When a drone's parachute opens, the fuel tank tries to slide forward along its plywood floor, and this stop has to catch it. The tank is 100 mm wide, weighs 1.25 kg full and pushes with up to 200 N; two straps hold it down. Taking the floor's top on the centre line at the tank's front end as datum, the tank's face is flat from about 5 mm up, and its pipe neck sticks out forwards from 45 mm up. The floor is 6 mm thick and 100 mm wide, and two webs run under it, up to 23 mm from the centre line. Petrol may drip here. The yearly need is 40.

The stop only has to stand up from a plywood floor, so it is plywood too: 6 mm, cut by laser, varnished against fuel and bonded in.

It is 88 mm wide and rises 24 mm above the floor, well below the pipe neck. Its top corners are rounded to 12 mm.

Two tenons, each 20 mm wide, go right through the floor. They start 24 mm from the centre line, just outside the webs below, and end flush with the floor's underside. Between them the cleat's edge rests on the floor and sets its height.

The tank bears between 5 and 24 mm up, so 200 N acts about 14.5 mm above the floor. The tenons' roots are the weakest section: 200 × 14.5 / (2 × 20 × 6² / 6) = 12 MPa, before the glue or the straps help.

The part in CadQuery (millimetres):

```python
"""Tank cleat. It stops the tank when the parachute opens.

Drawn flat: x across from the centre line, y up, z back toward the tank. The floor's top lies at y = -102, not at 0.
"""

import cadquery as cq

PLY = 6
TENON = 20
FLOOR_Z = -102
CLEAT_H = 24

TENON_X = (-34, 34)

half = TENON_X[1] + TENON / 2

board = (
    cq.Workplane("XY", origin=(0, FLOOR_Z - PLY, 0))
    .box(2 * half, CLEAT_H + PLY, PLY, centered=(True, False, False))
    .edges("|Z and >Y")
    .fillet(12)
)

window = (
    cq.Workplane("XY", origin=(0, FLOOR_Z - PLY, 0))
    .rect(2 * (half - TENON), 2 * PLY)
    .extrude(PLY)
)

result = board.cut(window)
```
